- Loose cover on the smallest burner of a gas stove. It closes the top of the burner head and makes the flames come out sideways.
- The head's crown is a ring about 51.5 mm across with a 1.5 mm chamfer on its outer edge. It has 22 radial slots, open at the top and 7 mm deep.
- Only the lowest 3 mm of the slots should stay open; the rest must be covered.
- The pan's base is 18 mm above the crown, and the flames need most of that.
- Lifts off by hand for cleaning and goes back without tools, in any position.
- Reaches 400 °C, with boil-over and scouring.
- 60,000 a year.

A flat disc would close the slots' tops but leave all 7 mm open at the side. So the cap has an upright rim 4 mm deep, which leaves the 3 mm wanted.

It is blanked and pressed from 1.21 mm DC01 and enamelled. The steel stands 400 °C and the enamel stands scouring. The shape is a shallow dish with no undercut, so the press needs no side action.

Inside, the rim is 52.6 mm across, roughly 0.5 mm clear of the crown all round. That leaves room for the enamel and lets the cap drop on without being lined up. The pressed corner, 2.4 mm in radius inside, fits over the head's chamfer. Being round, the cap works in any position, and its own weight of about 30 g and the rim keep it in place. It takes only 1.2 mm of the height under the pan.

CAD program (CadQuery, mm):

```python
"""Small cap."""

import cadquery as cq

BURNERS = {"Large": (0.85, 82, 36, 5), "Small": (0.5, 52, 22, 3), "Medium": (0.65, 64, 28, 3.7)}
BURNER_CAP_T, BURNER_CAP_RIM, BURNER_CAP_PLAY = 1.21, 4, 0.3  # the ports open below the cap's upright rim

d = BURNERS["Small"][1]
rim = BURNER_CAP_RIM

t, r = BURNER_CAP_T, d / 2 + BURNER_CAP_PLAY

result = (
    cq.Workplane("XZ")
    .moveTo(0, 0)
    .lineTo(r - 2 * t, 0)
    .tangentArcPoint((r, -2 * t), relative=False)
    .lineTo(r, -rim)
    .lineTo(r + t, -rim)
    .lineTo(r + t, -2 * t)
    .tangentArcPoint((r - 2 * t, t), relative=False)
    .lineTo(0, t)
    .close()
    .revolve(360, (0, 0, 0), (0, 1, 0))
)
```
